This shaft drives the two chains of a moving floor. It turns at 7 rpm, both ways, in silage juice and dust. We need 60 a year.

All along the axis from the machine's middle, right positive:
- chain sprocket hubs, bore 40 mm, 12 mm keyway: 550 to 600 on each side, chains at ±590;
- left bearing unit's inner ring, bore 40 mm: −632 to −681;
- gear unit's hollow shaft, bore 40 mm, 12 mm keyway: 632 to 788. It also supports the right end.

Each chain pulls with 4.4 kN; together they need 586 N m. The hubs and the gear unit must slide on from the ends, and the hubs are clamped in place by their own set screws.

Every bore is 40 mm, so the cheapest shaft is plain bright bar with no shoulders. C45 in h9 is sawn to run from −690 to 786: just past the bearing on the left, 2 mm inside the hollow shaft on the right. Chamfers of 0.5 mm start the hubs.

The right sprocket's keyway is the worst place. With the gear unit's support taken at 713 mm, bending is 517 N m, or 96 MPa, and torsion 50 MPa, together about 130 MPa. C45 holds that safely.

All keyways are 12 mm wide and 5 mm deep. Under each hub a 50 mm key passes half the torque at about 130 MPa. The gear unit takes all of it, and the same key would see 257, so there I mill 100 mm, which brings it to 111. The three keyways lie in one line. The finished shaft is zinc-plated against the juice. 8 µm of zinc adds 0.016 mm to the diameter, and h9 allows a full 40.00 mm, which could then jam in the bearing and the gear unit. So the bar must measure 39.97 mm at most before plating.

CAD program (build123d, mm):

```python
"""Floor drive shaft."""

from collections import namedtuple
from build123d import *

RIGHT = (1, 0, 0)
LEFT = (-1, 0, 0)
BACK = (0, 1, 0)
UP = (0, 0, 1)
SIDES = (-1, 1)
STANDING = (Align.CENTER, Align.CENTER, Align.MIN)
HANGING = (Align.CENTER, Align.CENTER, Align.MAX)
PITCH = {3: 0.5, 4: 0.7, 5: 0.8, 6: 1, 8: 1.25, 10: 1.5, 12: 1.75, 14: 2, 16: 2, 20: 2.5, 24: 3}
KEYS = {20: (6, 6, 3.5), 25: (8, 7, 4), 40: (12, 8, 5), 50: (14, 9, 5.5)}  # DIN 6885 by shaft: width, height, depth in the shaft
KEY_LENGTH, STAR_KEY, DRUM_KEY, LONG_KEY = 40, 50, 63, 100
BAR_LEAD_IN = 0.5
FUNNEL_X = 225
CHAMBER, PLATE = 625, 5  # half the chamber's width, cheek thickness
SIDE = CHAMBER + PLATE
DRUM_SHAFT = 50
DISC_X = 560
HUB_PILOT = 8
HUB_LENGTH = 62
CHAIN_X = -722
SPROCKET_L = 67
TOOTH_W = 16
FLOOR_SHAFT = 40
FLOOR_SHAFT_END = 690
FLOOR_CHAIN_X = 590
STAR_BACK = 40
STAR_FRONT = 10
BELT_FRONT = 200
BELT_REAR = 790
ROLLER_SHAFT = 25
BELT_Y = (BELT_FRONT + BELT_REAR) / 2
ARM_T = 6
ARM_GAP = 40
HOPPER_W = 320
HOPPER_END_T = 4
HOPPER_LEFT, HOPPER_RIGHT = FUNNEL_X - HOPPER_W / 2 - HOPPER_END_T, FUNNEL_X + HOPPER_W / 2 + HOPPER_END_T
AUGER_SHAFT = 20
SPOUT_W = 80
AUGER_PLATE_T = 6
SPOUT_X = HOPPER_LEFT - SPOUT_W
Motor = namedtuple("Motor", "d length reach box flange shaft gland")  # IEC 60072 frames; gland: the side of the terminal box that takes the cable
Worm = namedtuple("Worm", "motor box offset radius width foot neck tail bore circle thread ratio pilot")
BELT_GEAR = Worm(Motor(156, 235, 112, 84, 160, 19, RIGHT), UP, -60, 60, 76, 16, 61, 76, ROLLER_SHAFT, 75, 8, 7.5, 50)
FLOOR_GEAR = Worm(Motor(156, 237, 124, 98, 160, 19, UP), LEFT, 110, 110, 150, 8, 210, 115, FLOOR_SHAFT, 165, 12, 200, 110)
AUGER_GEAR = Worm(Motor(122, 190, 104, 80, 90, 11, UP), UP, -40, 48, 72, 28, 70, 50, AUGER_SHAFT, 60, 6, 30, 40)
END_TAP = (8, 20, 26)


def at(x, y, z, way=UP, across=None):
    """A place whose z points along way, and whose x along across."""
    return Plane((x, y, z), across or (BACK if abs(Vector(way).X) > 0.9 else RIGHT), way).location


def key_on(shaft, d, z):
    """A key in the shaft's keyway, which lies on its +x side."""
    return shaft * at(d / 2 - KEYS[d][2], 0, z, RIGHT, UP)


DRUM_SHAFT_ENDS = (-700, SPROCKET_L - TOOTH_W / 2 - CHAIN_X + 3)
DRUM_KEYS = (*[s * (DISC_X + (HUB_LENGTH - HUB_PILOT) / 2) for s in SIDES], (SPROCKET_L - TOOTH_W) / 2 - CHAIN_X)
STAR_KEYS = [s * (FLOOR_CHAIN_X - (STAR_BACK - STAR_FRONT) / 2) for s in SIDES]
FLOOR_DRIVE_END = SIDE + FLOOR_GEAR.foot + FLOOR_GEAR.width - 2
FLOOR_DRIVE_KEY = FLOOR_DRIVE_END - 70
ROLLER_END = BELT_Y - BELT_FRONT + 42
BELT_GEAR_Y = BELT_FRONT - ARM_GAP - ARM_T
ROLLER_DRIVE_END = BELT_Y - BELT_GEAR_Y + BELT_GEAR.foot + BELT_GEAR.width - 1
ROLLER_KEY = ROLLER_DRIVE_END - 50
AUGER_ENDS = (SPOUT_X - 42, HOPPER_RIGHT + AUGER_PLATE_T + AUGER_GEAR.foot + AUGER_GEAR.width - 2)
AUGER_KEY = AUGER_ENDS[1] - 36


def blind_thread(d, thread, drilled):
    Cylinder(d / 2, thread, align=HANGING, mode=Mode.SUBTRACT)
    Cylinder(round(d - PITCH[d], 1) / 2, drilled, align=HANGING, mode=Mode.SUBTRACT)


def keyway(d, z, length=KEY_LENGTH):
    extrude(key_on(Location(), d, z) * slot_of(length, KEYS[d][0]), d / 2, mode=Mode.SUBTRACT)


def slot_of(length, width):
    with BuildSketch() as slot:
        SlotOverall(length, width)
    return slot.sketch


def bright_shaft(d, ends, keys, end_thread=False):
    with BuildPart() as shaft:
        with Locations((0, 0, ends[0])):
            Cylinder(d / 2, ends[1] - ends[0], align=STANDING)
        chamfer(shaft.edges().filter_by(GeomType.CIRCLE), BAR_LEAD_IN)
        for z, length in keys:
            keyway(d, z, length)
        if end_thread:
            with Locations((0, 0, ends[1])):
                blind_thread(*END_TAP)
    return shaft.part


SHAFTS = {  # bright bar h9: diameter, ends, keyways
    "Drum shaft": (DRUM_SHAFT, DRUM_SHAFT_ENDS, [(z, DRUM_KEY) for z in DRUM_KEYS]),
    "Floor drive shaft": (FLOOR_SHAFT, (-FLOOR_SHAFT_END, FLOOR_DRIVE_END), [*[(z, STAR_KEY) for z in STAR_KEYS], (FLOOR_DRIVE_KEY, LONG_KEY)]),
    "Floor idler shaft": (FLOOR_SHAFT, (-FLOOR_SHAFT_END, FLOOR_SHAFT_END), [(z, STAR_KEY) for z in STAR_KEYS]),
    "Belt drive shaft": (ROLLER_SHAFT, (-ROLLER_END, ROLLER_DRIVE_END), [(ROLLER_KEY, KEY_LENGTH)]),
    "Belt idler shaft": (ROLLER_SHAFT, (-ROLLER_END, ROLLER_END), []),
    "Auger shaft": (AUGER_SHAFT, AUGER_ENDS, [(AUGER_KEY, KEY_LENGTH)]),
}

result = bright_shaft(*SHAFTS['Floor drive shaft'])
```
